An idler pulley runs in a fork 54 mm wide; this part is the fixed axle. The fork has a reamed 12 mm hole right through. On one side the hole opens into a recess 17 mm across and 3 mm deep. The cheeks are 10 mm thick, with 34 mm between them.

The pulley's two bearings are centred 10.5 mm either side of the fork's middle and sit on bushes with 12 mm bores. Two belt runs pull in the same direction, with 400 N each at rest and up to 725 N each in an emergency stop. On the recess side a beam passes 3 mm from the fork, so nothing may stand out there. On the other side there is 6.5 mm of room. The axle must come out for a bearing change, which is done with the fork unscrewed and lifted off the machine's bed. We build 50 a year, one in each machine.

The beam on one side asks for a flush end, and bearing changes ask for a removable stop on the other. So the axle has a head at one end and a circlip at the other. It comes out head first, and with the fork in place the beam would stop it after 3 mm: the fork must come off first.

It is turned from C45 in one chucking and blackened. The body is 11.98 mm, a sliding fit in the 12 mm bores. Each bearing passes on up to 725 N about 11.5 mm from the middle of its cheek: 8.3 N m, or 49 MPa in a 12 mm shaft. The fit in the bushes sets the diameter, not strength.

The head, 16 × 3, fills the recess's depth. The groove, 11.5 × 1.1, starts 51.1 mm from the head, 0.1 mm beyond the fork's face, so the circlip goes in without force. The end stands out 3.1 mm and has a 0.5 mm chamfer.

The part in CadQuery (millimetres):

```python
"""Idler shaft."""

import cadquery as cq

FORK_W = 54
AXLE_D = 11.98
AXLE_HEAD_D = 16
AXLE_HEAD_L = 3
AXLE_TAIL = 3
AXLE_CHAMFER = 0.5
AXLE_GRIP = FORK_W - AXLE_HEAD_L + 0.1
CIRCLIP_GROOVE_D, CIRCLIP_GROOVE_W = 11.5, 1.1  # DIN 471

result = (
    cq.Workplane("XY")
    .circle(AXLE_D / 2)
    .extrude(AXLE_GRIP + AXLE_TAIL)
    .faces(">Z")
    .edges()
    .chamfer(AXLE_CHAMFER)
)

head = cq.Workplane("XY").circle(AXLE_HEAD_D / 2).extrude(-AXLE_HEAD_L)
groove = (
    cq.Workplane("XY", origin=(0, 0, AXLE_GRIP))
    .circle(AXLE_HEAD_D / 2)
    .circle(CIRCLIP_GROOVE_D / 2)
    .extrude(CIRCLIP_GROOVE_W)
)

result = result.union(head).cut(groove)
```
